- Carries a picking robot's swinging arm and takes torque from its gear. 900 a year.
- Datum: the end face against the arm; positions in mm along the axis.
- Arm: bore 60, 12 deep over the shaft's end. Six M8 screws on a 42 circle enter 13; a 6 mm dowel sits on the same circle, midway between two screws, 10 deep.
- Lip seal 70 x 100 x 10 at 15 to 25.
- Angular contact bearing 60 x 95 x 18 at 26 to 44.
- Gear: bore 40, from 50 to 82.1, hub 56 across, key 12 x 8 x 20 from 52.
- Loose spacers, bore 35.1, fill 82.1 to 103.
- Bearing 35 x 62 x 14 at 103 to 117, then an M35 x 1.5 nut, 8 wide.
- A sealing cap's floor stands at 126.5.
- Load: 200 N m peak, reversing; 770 N at the arm's end, 260 off the axis. Oil inside, wash water outside.

Diameters step down from the seal toward the nut, so bearings, gear and spacers slide on from one end. I turn the shaft from 42CrMo4, harden it and grind the journals.

A 59.96 mm pilot centres the arm. The 70 mm collar gives the seal its track and the large bearing its shoulder. Behind that bearing the shaft drops to 58 mm, which ends at 50 as the gear's stop.

The gear seat is 40.05 mm, a press of 0.05. At about 63 MPa over 31.5 mm and a friction of 0.12 it holds roughly 600 N m, three times the peak, so the key is a reserve. Torsion in the 40 mm section is 16 MPa.

The tail journal is 35.01 mm. A 32.7 mm relief lets the M35 thread run out, and starts 2 mm inside the bearing so that the nut clamps the ring fully. The shaft ends at 125.5, 1 mm clear of the cap.

The part in CadQuery (millimetres):

```python
"""Output shaft, along Z. The end face against the arm, from which the brief counts, lies at z = 30; the nut's end points up."""

from math import cos, radians, sin, tan
import cadquery as cq

PITCH = {8: 1.25}
SEAT = 0.01  # a journal over its bearing's bore, k5
PRESS = 0.05  # a shaft over its hub
SLIP = 0.04  # a spigot under its bore
LEAD_IN = 0.5


class Holes:
    """Like blind holes that start at points and run up. Kinds: reamed, tapped."""
    def __init__(self, points, d, depth, kind):
        self.points, self.d, self.depth, self.kind = points, d, depth, kind


class Ring:
    """A bearing, seal or spacer."""
    def __init__(self, bore, outside, width):
        self.bore, self.outside, self.width = bore, outside, width


class Key:
    """A DIN 6885 A key on the +X side of a shaft, from z on."""
    def __init__(self, shaft, width, height, length, sunk, z):
        self.shaft, self.width, self.height = shaft, width, height
        self.length, self.sunk, self.z = length, sunk, z


def polar(radius, angle):
    return radius * cos(radians(angle)), radius * sin(radians(angle))


def circle_of(d, count):
    return [polar(d / 2, 360 * k / count) for k in range(count)]


def at(z, points):
    return [(x, y, z) for x, y in points]


OUTPUT_SEAL = Ring(70, 100, 10)
MAIN_BEARING, MAIN_BEARING_Z = Ring(60, 95, 18), 56  # back to back with the tail bearing: their load centres lie 104 apart
TAIL_BEARING, TAIL_BEARING_Z = Ring(35, 62, 14), 133
BEARING_NUT = Ring(TAIL_BEARING.bore, 52, 8)
BEARING_NUT_Z = TAIL_BEARING_Z + TAIL_BEARING.width
TAIL_RELIEF_D, TAIL_RELIEF_Z, TAIL_END = 32.7, (BEARING_NUT_Z - 2, BEARING_NUT_Z + 1), BEARING_NUT_Z + BEARING_NUT.width + 0.5
SHAFT_NOSE_Z, SHAFT_COLLAR_Z = 30, 44
OUTPUT_GEAR_Z = (80, 104)
OUTPUT_KEY = Key(40, 12, 8, 20, 5, 82)
SPLIT_GEAR_Z = (OUTPUT_GEAR_Z[1], 112)
OUTPUT_HUB_END = SPLIT_GEAR_Z[1] + 0.1
ARM_SCREWS = circle_of(42, 6)
ARM_DOWEL = [polar(21, 90)]
OUTPUT_TAPS = Holes(at(SHAFT_NOSE_Z, ARM_SCREWS), 8, 16, "tapped")
OUTPUT_PIN = Holes(at(SHAFT_NOSE_Z, ARM_DOWEL), 6, 10, "reamed")


def turned(points):
    """A solid revolved about Z from a half section through points (radius, z)."""
    return cq.Workplane("XZ").polyline(points).close().revolve(360, (0, 0, 0), (0, 1, 0))


def steps(start, outside, edge=LEAD_IN):
    """A turned piece. From z = start on, each (diameter, z) runs to that z; outer corners are chamfered by edge."""
    radii = [0] + [d / 2 for d, _ in outside] + [0]
    levels = [start] + [z for _, z in outside]
    points = [(0, start)]
    for before, r, after, begin, end in zip(radii, radii[1:], radii[2:], levels, levels[1:]):
        if r > before:
            size = min(edge, 0.4 * (r - before))
            points += [(r - size, begin), (r, begin + size)]
        else:
            points.append((r, begin))
        if r > after:
            size = min(edge, 0.4 * (r - after))
            points += [(r, end - size), (r - size, end)]
        else:
            points.append((r, end))
    return turned(points + [(0, levels[-1])])


def drill(body, *groups):
    for holes in groups:
        core, beyond = (holes.d - PITCH[holes.d], 2.5 * PITCH[holes.d]) if holes.kind == "tapped" else (holes.d - 0.2, 1)
        bottom = holes.depth + beyond
        point = bottom + core / 2 * tan(radians(20))
        tool = turned([(0, 0), (holes.d / 2, 0), (holes.d / 2, holes.depth), (core / 2, holes.depth), (core / 2, bottom), (0, point)])
        for start in holes.points:
            body = body.cut(tool.translate(start))
    return body


def key_shape(key):
    plane = cq.Plane(origin=(key.shaft / 2 - key.sunk, 0, key.z + key.length / 2), xDir=(0, 0, 1), normal=(1, 0, 0))
    return cq.Workplane(plane).slot2D(key.length, key.width).extrude(key.height)


def output_shaft_steps():
    """The arm's pilot, the collar that the seal runs on, the main journal, the gear's shoulder and seat, the tail journal, and the nut's relief and thread."""
    return [(MAIN_BEARING.bore - SLIP, SHAFT_COLLAR_Z), (OUTPUT_SEAL.bore, MAIN_BEARING_Z), (MAIN_BEARING.bore + SEAT, MAIN_BEARING_Z + MAIN_BEARING.width), (MAIN_BEARING.bore - 2, OUTPUT_GEAR_Z[0]),
            (OUTPUT_KEY.shaft + PRESS, OUTPUT_HUB_END - 0.6), (TAIL_BEARING.bore + SEAT, TAIL_RELIEF_Z[0]), (TAIL_RELIEF_D, TAIL_RELIEF_Z[1]), (BEARING_NUT.bore, TAIL_END)]


shaft = steps(SHAFT_NOSE_Z, output_shaft_steps())
shaft = shaft.cut(key_shape(OUTPUT_KEY))
shaft = drill(shaft, OUTPUT_TAPS, OUTPUT_PIN)

result = shaft
```
